- Housing of a tilting pipe camera; 10 a year.
- Datum: tilt axis at the middle plane. The fork's cheeks stand at 21 mm to each side, and the fork behind is hollowed to a radius of 32 mm.
- Each cheek has a 12.1 mm bore for a rotary seal, then a bearing, 12 bore and 4 wide, from 24.5 mm.
- Left: beyond 28.7 mm sits a gear on a tolerance ring, 10 x 4, with a circlip. Right: two flat cables enter along the axis, and a cable spool plugs in with a 7 x 3 mm spigot.
- A 3 mm stop pin stands 2.5 mm out of the left cheek at a radius of 16 mm, straight behind the axis; travel is ±135 degrees.
- Inside: a zoom block 20 x 20 x 34 mm on a foot 29.4 mm long, and in front of it a lamp board, 29 x 29 x 1.6, with hot LED rows 12.5 mm above and below the lens. Two M2 screws hold the foot, 12.5 mm to each side of the lens axis, and four the board, 10.5 mm to each side and 12.5 mm above and below.
- A window plate, 41 x 41, closes the front with four M2 screws, 17 mm to each side and 17 mm above and below the lens axis. 1 bar, under water.

Both trunnions must share one axis, so I turn them in one piece with the body, from 6061 bar, about the tilt axis. The body is 60 mm across and 41 wide, 2 mm clear of the fork behind and 0.5 mm clear of each cheek. Shoulders of 16 mm stand 0.4 mm proud of its sides and limit the side play.

A flat milled 20 mm ahead of the axis takes the window plate and its cord. Behind it a 30 x 30 mm pocket, 2.8 deep, holds the lamp board. The well for the zoom block is only 21 mm high, so ledges of 4.5 mm remain above and below. The LED rows lie over them and give their heat to the body.

Each trunnion carries its O-ring in a groove. The right one is bored 5 mm for the cables. In the left side a curved track, 3.4 wide and 2.5 deep, lets the pin travel 136.5 degrees each way, so it stops the head only after a knock.

The model, in FreeCAD:

```python
"""Camera head."""

import math

import FreeCAD as App
import Part
from FreeCAD import Vector

X, Z = Vector(1, 0, 0), Vector(0, 0, 1)
PITCH = {1.6: 0.35, 2: 0.4, 2.5: 0.45, 3: 0.5, 4: 0.7, 5: 0.8, 6: 1, 8: 1.25}  # ISO 261
GROOVES = {2: (2.7, 1.5), 1.5: (2, 1.1), 1: (1.5, 0.75)}  # seal cord: width, depth
RING_GROOVE = 2
RING_DEPTH = 1.2
SEAT_GRIP = 0.01
OVERRUN = 1.5  # degrees from the end of a driven range to its hard stop
RUN_ON = 1.6  # pitches: of a tap past its screw, and of the drill past the tap
BOARD_T = 1.6


def grid(us, vs):
    return [(u, v) for u in us for v in vs]


def pair(size):
    return (-size, size)


BODY_X = 21
TILT_RANGE = 135
PINION_SHOULDER = (5.8, 0.2)
CLUTCH = (10, 11, 4)
CLIP_GROOVE = (9.6, 1.1)
CHEEK_FLOOR = 7.5
HEAD_R, HEAD_X, HEAD_FLAT, HEAD_POCKET, HEAD_FLOOR = 30, 20.5, 20, (30, 30, 4.25), -20
HEAD_WELL = (30, 21, 4.25)  # between the ledges that cool the lamp board
STOP_R = 16
STOP_TRACK = (3.4, 2.5)
LAMP_Z = 12.5
TRUNNION_D, TRUNNION_BORE = 12, 5
SPOOL_SPIGOT = (7, 3)
LAMP_Y = HEAD_FLAT - RING_DEPTH - BOARD_T
TILT_GEAR = CHEEK_FLOOR + PINION_SHOULDER[1]

# the head is turned about the tilt axis; its z points left, and its -x ahead
SCREW_D, SCREW_LENGTH = 2, 6
ZOOM_SCREWS = [Vector(-HEAD_FLOOR - 2, 0, z) for z in pair(12.5)]
LAMP_SCREWS = [Vector(-LAMP_Y - BOARD_T, y, z) for z, y in grid(pair(10.5), pair(LAMP_Z))]
FACE_SCREWS = [Vector(-HEAD_FLAT - 2, y, z) for z, y in grid(pair(17), pair(17))]


def turn(*corners):
    """Revolves an outline of (diameter, z) corners about z; a third number chamfers that corner."""
    points = [Vector(c[0] / 2, 0, c[1]) for c in corners]
    outline = []
    for k, (corner, p) in enumerate(zip(corners, points)):
        if len(corner) > 2:
            for q in (points[k - 1], points[(k + 1) % len(points)]):
                outline.append(p + (q - p).normalize() * corner[2])
        else:
            outline.append(p)
    section = Part.Face(Part.makePolygon(outline + [outline[0]]))
    return section.revolve(Vector(0, 0, 0), Z, 360)


def bore(shape, places, into, d, depth, lead=0):
    for p in places:
        shape = shape.cut(Part.makeCylinder(d / 2, depth, p, into))
        if lead:
            shape = shape.cut(Part.makeCone(d / 2 + lead, d / 2, lead, p, into))
    return shape


def thread(shape, places, into, d, depth):
    """A tapped hole, and the tap drill's run-on below it."""
    shape = bore(shape, places, into, d, depth)
    return bore(shape, places, into, d - PITCH[d], depth + RUN_ON * PITCH[d])


def tap(shape, places):
    return thread(shape, places, X, SCREW_D, SCREW_LENGTH + RUN_ON * PITCH[SCREW_D])


def rounded(w, h, r, depth):
    """A block with rounded corners, sunk into the head's flat; w is along z."""
    block = Part.makeBox(depth, h, w, Vector(-HEAD_FLAT, -h / 2, -w / 2))
    return block.makeFillet(r, [e for e in block.Edges if e.BoundBox.XLength > depth / 2])


def groove(w, h, r, cord):
    """The groove for a seal cord that lies on the rim of a rounded rectangle."""
    width, depth = GROOVES[cord]
    outer = rounded(w + width, h + width, r + width / 2, depth)
    inner = rounded(w - width, h - width, r - width / 2, depth)
    return outer.cut(inner)


def ring_groove(d, z):
    """Corners of an O-ring's groove in a shaft of that diameter, centred on z."""
    root = d - 2 * RING_DEPTH
    return (d, z - RING_GROOVE / 2), (root, z - RING_GROOVE / 2), (root, z + RING_GROOVE / 2), (d, z + RING_GROOVE / 2)


def clutch_seat(shoulder, gear):
    """Corners of the end of a shaft that takes a camera gear on its tolerance ring, and a circlip."""
    d, (root, w), clip = CLUTCH[0], CLIP_GROOVE, gear + CLUTCH[2]
    return (d, shoulder), (d, clip), (root, clip), (root, clip + w), (d, clip + w), (d, clip + w + 1, 0.3), (0, clip + w + 1)


def polar(r, angle):
    a = math.radians(angle)
    return Vector(r * math.cos(a), r * math.sin(a), 0)


def arc_slot(r, angle, width, depth):
    """A round-ended slot along an arc about z, from -angle to angle."""
    inner, outer = r - width / 2, r + width / 2
    edges = [
        Part.Arc(polar(outer, -angle), polar(outer, 0), polar(outer, angle)).toShape(),
        Part.Arc(polar(outer, angle), polar(r, angle) + polar(width / 2, angle + 90), polar(inner, angle)).toShape(),
        Part.Arc(polar(inner, angle), polar(inner, 0), polar(inner, -angle)).toShape(),
        Part.Arc(polar(inner, -angle), polar(r, -angle) + polar(width / 2, -angle - 90), polar(outer, -angle)).toShape(),
    ]
    return Part.Face(Part.Wire(edges)).extrude(Vector(0, 0, depth))


TRUNNION_RING = BODY_X + 1.9

end, seat = BODY_X + CHEEK_FLOOR, TRUNNION_D + SEAT_GRIP  # m5 in the bearings
head = turn((0, -end), (seat, -end, 0.3), *ring_groove(seat, -TRUNNION_RING), (seat, 0.1 - BODY_X), (16, 0.1 - BODY_X), (16, -HEAD_X), (2 * HEAD_R, -HEAD_X, 1),
            (2 * HEAD_R, HEAD_X, 1), (16, HEAD_X), (16, BODY_X - 0.1), (seat, BODY_X - 0.1), *ring_groove(seat, TRUNNION_RING), (seat, BODY_X + TILT_GEAR), *clutch_seat(BODY_X + TILT_GEAR, BODY_X + TILT_GEAR))
head = head.cut(Part.makeBox(HEAD_R, 4 * HEAD_R, 4 * HEAD_X, Vector(-HEAD_FLAT - HEAD_R, -2 * HEAD_R, -2 * HEAD_X)))
head = head.cut(rounded(*HEAD_POCKET, HEAD_FLAT - LAMP_Y))
head = head.cut(rounded(*HEAD_WELL, HEAD_FLAT - HEAD_FLOOR))

# the stop pin's track
track = arc_slot(STOP_R, TILT_RANGE + OVERRUN, *STOP_TRACK)
head = head.cut(track.translated(Vector(0, 0, HEAD_X - STOP_TRACK[1])))

w, h, r = HEAD_POCKET
head = head.cut(groove(w + 3.6, h + 3.6, r + 1.8, 1))
head = bore(head, [Vector(0, 0, -end)], Z, TRUNNION_BORE, end - 12)
head = bore(head, [Vector(0, 0, -end)], Z, *SPOOL_SPIGOT, lead=0.3)
head = tap(head, ZOOM_SCREWS)
head = tap(head, LAMP_SCREWS)
head = tap(head, FACE_SCREWS)

result = head.removeSplitter()
Part.show(result)
```
